The plug of a 630 A tap-off box has four pairs of sprung copper jaws that reach through its back wall on to live bars. This part insulates them and is to keep fingers off. The datum is the plug's centre on the wall's inner face; mm.

- Wall: 2 thick, opening 68 wide and 176 high. M6 studs at ±45 across, ±67.5 up.
- Jaws at heights ±22.5 and ±67.5: 50 wide, 25 high over their springs at the wall, reaching 46 behind the datum.
- Bars: 6 thick, edge on, starting 22 behind the datum when plugged in; up to 1 off line.
- The outlet has a keyway between the two lower bars, 45 down, for a key up to 4 thick. The plug must enter one way up only.
- A 12 finger must not reach the jaws.
- 400 V; warm contacts; must not feed a flame.
- 1,000 a year.

Four cups, a flange and a key in one insulating piece make a moulding worth its tool. Glass-filled, flame-retardant PA6 suits the warm contacts.

The 3 mm flange, 128 x 184, overlaps the wall's opening all round and sits on the four studs. Each cup is 84 x 33 at the foot and 60 high, with 2.5 mm walls, so it reaches 14 mm past the jaws and leaves them 1.5 mm above and below at the wall.

The bar slots start 20 mm up, 2 mm before the bar's edge. They widen from 8.6 to 9.6 mm; a bar 1 mm off line needs 8. The 12 mm test finger tapers to a tip of about 4 mm radius, so it enters a 9.6 mm mouth by 10.3 mm. The mouths therefore stand 14 mm clear of the jaws, which leaves 3.7 mm in case its 10 N push spreads a slot. Cups 64 wide and 50 high with 10.4 mm mouths would let the finger in by up to 13.5 mm, where the jaws would lie only 4 mm under the cups' tops and 5 mm inside their ends.

These cups need more room than the brief's wall gives. The body's designer is asked for an opening 88 wide, with the gasket round it to match, and for studs at ±55. The trunking's designer is asked for an outlet 20 mm wider and 10 mm deeper than cups of 64 x 50 need, its keyway 10 mm deeper too.

Core and cavity shut on each other at the slotted ends, so those lean 3 degrees; the long sides have 1 degree. Roots are rounded to 1.2 mm. A 3.2 mm key joins the two lower cups (the part's y axis points down when fitted). With no keyway between the upper bars, it blocks the plug upside down.

The part in FreeCAD (millimetres):

```python
"""Jaw shroud."""

import math

import FreeCAD as App
import Part
from FreeCAD import Vector

POLE = 45
*PHASES, NEUTRAL = [(1.5 - k) * POLE for k in range(4)]
POLES = [*PHASES, NEUTRAL]
BETWEEN = [z - POLE / 2 for z in PHASES]
SHROUD_T, CUP, CUP_H, CUP_WALL, CUP_ROOT = 3, (84, 33), 60, 2.5, 1.2  # the cups' tops and ends stand 14 clear of the jaws
CUP_DRAFT = (3, 1)  # the slotted ends lean further, since cavity and core shut on each other there
SHROUD_STUDS = [(u, v) for u in (-55, 55) for v in (NEUTRAL, PHASES[0])]
CLEAR = {4: 4.5, 5: 5.5, 6: 6.6, 8: 9, 10: 11}


def block(size, low, high, angles):
    """A block from z = low to high, of the given size at z = 0, its sides leaning inwards by the angles."""
    (x1, x2), (y1, y2) = [
        [s / 2 - z * math.tan(math.radians(a)) for z in (low, high)] for s, a in zip(size, angles)
    ]
    wedge = Part.makeWedge(-x1, low, -y1, -y2, -x2, x1, high, y1, y2, x2)
    return wedge.rotated(Vector(0, 0, 0), Vector(1, 0, 0), 90)


def cups(inset, start, radius):
    """One cup a pole, or the room inside it, its top rounded with that radius."""
    top = CUP_H - inset
    cup = block([s - 2 * inset for s in CUP], start, top, CUP_DRAFT)
    corners = [e for e in cup.Edges if start + 1 < e.CenterOfMass.z < top - 1]
    cup = cup.makeFillet(2 + CUP_WALL - inset, corners)
    cup = cup.makeFillet(radius, [e for e in cup.Edges if e.CenterOfMass.z > top - 0.01])
    return [cup.translated(Vector(0, z, 0)) for z in POLES]


plate = Part.makeBox(128, 184, SHROUD_T, Vector(-64, -92, -SHROUD_T))
plate = plate.makeFillet(6, [e for e in plate.Edges if abs(e.CenterOfMass.z + SHROUD_T / 2) < 0.01])
shroud = plate.multiFuse(cups(0, 0, 2)).removeSplitter()

# a key between two cups lets the plug in one way up only
key = block((3.2, POLE - CUP[1] + 2 * CUP_WALL + 2), 0, CUP_H - 3, (1, 1))
shroud = shroud.fuse(key.translated(Vector(0, BETWEEN[0], 0))).removeSplitter()

# the upright corners between key and cups, then the roots of all on the plate
corners = [e for e in shroud.Edges if abs(e.CenterOfMass.x) < 2 and 20 < e.CenterOfMass.z < 30]
shroud = shroud.makeFillet(CUP_ROOT, corners)
roots = [
    e for e in shroud.Edges
    if abs(e.CenterOfMass.z) < 0.01 and abs(e.CenterOfMass.x) < 50 and abs(e.CenterOfMass.y) < 88
]
shroud = shroud.makeFillet(CUP_ROOT, roots)

for room in cups(CUP_WALL, -SHROUD_T, CUP_ROOT):
    shroud = shroud.cut(room)

# slots for trunking bars 6 thick; a fingertip enters them by 10.3, short of the jaws
for z in POLES:
    outline = [(-4.3, 20), (4.3, 20), (4.8, CUP_H), (-4.8, CUP_H), (-4.3, 20)]
    profile = Part.makePolygon([Vector(-CUP[0], z + u, v) for u, v in outline])
    shroud = shroud.cut(Part.Face(profile).extrude(Vector(2 * CUP[0], 0, 0)))

for u, v in SHROUD_STUDS:
    shroud = shroud.cut(Part.makeCylinder(CLEAR[6] / 2, 24, Vector(u, v, -12)))

result = shroud.removeSplitter()
Part.show(result)
```
